The rear panel of our chiller has a window for connections that some customers order later. Until then it needs a closing plate, 150 a year.

Measure from the window's centre, y up. The window is 78 mm wide and 134 mm high. A rubber edge trim runs round it, 86 x 142 mm outside, standing 1.5 mm proud of the panel. Two M4 threads wait in the panel at y = ±76, with 1.5 mm spacers, 8 mm across, on them.

Two snap-in plugs must go into the plate, one above the other: one for a 22 mm hole, with a 27 mm flange, and one for a 32 mm hole, with a 38 mm flange. Both are made for sheet 1.5 mm thick. They are pushed in from inside, through the window. A fitter should be able to drill further holes on site. Indoor air, no load beyond a hand's push.

The plugs settle the thickness: 1.5 mm, or they will not snap. I choose 5052 aluminium, since a fitter can drill it with a hand drill, and a fresh hole in bare aluminium will not rust. It needs no paint.

The plate is 92 x 168 mm. That covers the rubber trim by 3 mm at each side, so the trim stays hidden and the plate rests on it. Above and below it runs on to the screws, with 8 mm from their centres to the edge. The screw holes are 4.5 mm. The corners have a 6 mm radius.

The 22 mm hole sits 32 mm above the centre and the 32 mm hole 29 mm below it. The flanges then stand 28.5 mm apart, and both lie well inside the window, so they can be pressed in from behind.

It stays a flat laser blank without a bend. Its edges are broken afterwards, because hands will touch them.

The part in build123d (millimetres):

```python
"""Option plate."""

from build123d import *

UP = (0, 0, 1)
CUT, SIDES = Mode.SUBTRACT, (-1, 1)
WINDOW_Y, WINDOW_Z, WINDOW_W, WINDOW_H = -168, 657, 78, 134
OPTION_T = 1.5
OPTION_PLUG_Z = 689
OPTION_CAP_Z = 628
OPTION_SCREWS = [(WINDOW_Y, WINDOW_Z + s * 76) for s in SIDES]
LARGE_HOLE = 32
MEDIUM_HOLE = 22


def shifted(points, by):
    return [(x + by[0], y + by[1]) for x, y in points]


def block(xs, ys, zs, mode=Mode.ADD, r=0, about=Axis.Z):
    """A box between limits, with the edges along one axis rounded."""
    box = Solid.make_box(xs[1] - xs[0], ys[1] - ys[0], zs[1] - zs[0], Plane((xs[0], ys[0], zs[0])))
    add(box.fillet(r, box.edges().filter_by(about)) if r else box, mode=mode)


def pad(width, height, zs, at=(0, 0), r=0, mode=Mode.ADD):
    block((at[0] - width / 2, at[0] + width / 2), (at[1] - height / 2, at[1] + height / 2), zs, mode, r)


def rods(starts, way, d, length, mode=Mode.ADD):
    add([Solid.make_cylinder(d / 2, length, Plane(Vector(start), z_dir=way)) for start in starts], mode=mode)


def drill(starts, way, d, depth):
    rods(starts, way, d, depth, CUT)


with BuildPart() as plate:
    pad(WINDOW_W + 14, WINDOW_H + 34, (0, OPTION_T), r=6)
    drill(shifted(OPTION_SCREWS, (-WINDOW_Y, -WINDOW_Z)), UP, 4.5, OPTION_T)
    drill([(0, OPTION_PLUG_Z - WINDOW_Z)], UP, MEDIUM_HOLE, OPTION_T)
    drill([(0, OPTION_CAP_Z - WINDOW_Z)], UP, LARGE_HOLE, OPTION_T)

result = plate.part
```
